Design the fixed seat for a small pawl spring; an indexing table has three.

- It stands on a flat wall, in a 6 mm hole that goes right through. One wall is 13 mm thick, the other 18 mm, and nothing may come out at the far side.
- The spring is 5.4 mm across and 17 mm long as fitted, and pushes with 5.2 N. It lies parallel to the wall, 5.2 mm above it.
- The pawl's end of the spring swings about 2 mm aside, so this end must hold the spring well and must not let it jump out.
- Free height above the wall: 14 mm.
- One of the pawls also comes to rest against the seat's side, gently.
- 900 a year; it need not come out again.

Five newtons ask nothing of the material, so machining decides: free-cutting steel, turned, with one cross pocket and a ground stem.

The head is 10 mm across and 10.4 mm high, which puts its middle at the spring's 5.2 mm. There a flat-bottomed pocket of 6 mm goes 6 mm deep. It holds over a third of the fitted spring, which keeps the coil in place while its other end swings. Behind the pocket 4 mm of steel remains, and 2.2 mm above and below.

The stem is 10 mm long and stays inside the thinner wall. It is 0.016 mm oversize, so the press fit keeps the pocket pointing at the pawl without a screw or flat. The head's round side is a plain stop for the resting pawl.

The part in build123d (millimetres):

```python
"""Spring post. Its pocket opens toward +X."""

from build123d import *

UP = (Align.CENTER, Align.CENTER, Align.MIN)
LEAD = 0.5
PRESS = 0.02
POST_D = 10
POST_STEM_D = 6
POST_STEM_L = 10
POST_H = 10.4
POCKET_D = 6
POST_POCKET_DEPTH = 6


def bevelled(corners):
    """The points of a turned section given as (radius, z) or (radius, z, chamfer)."""
    points = []
    for before, here, after in zip(corners[-1:] + corners[:-1], corners, corners[1:] + corners[:1]):
        at = Vector(here[:2])
        ends = [at + (Vector(o[:2]) - at).normalized() * here[2] for o in (before, after)] if len(here) > 2 else [at]
        points += [(p.X, p.Y) for p in ends]
    return points


def section(corners, plane=Plane.XZ):
    with BuildSketch(plane) as sketch:
        Polygon(*bevelled(corners), align=None)
    return sketch.sketch


def facing(point, normal):
    return Plane(origin=point, z_dir=normal).location


POST_FIT_D = POST_STEM_D + 0.8 * PRESS
POST_SECTION = [(0, -POST_STEM_L), (POST_FIT_D / 2, -POST_STEM_L, LEAD), (POST_FIT_D / 2, 0), (POST_D / 2, 0), (POST_D / 2, POST_H, LEAD), (0, POST_H)]

with BuildPart() as post:
    revolve(section(POST_SECTION), Axis.Z)
    with Locations(facing((POST_D / 2 - POST_POCKET_DEPTH, 0, POST_H / 2), (1, 0, 0))):
        Cylinder(POCKET_D / 2, POST_D, align=UP, mode=Mode.SUBTRACT)

result = post.part
```
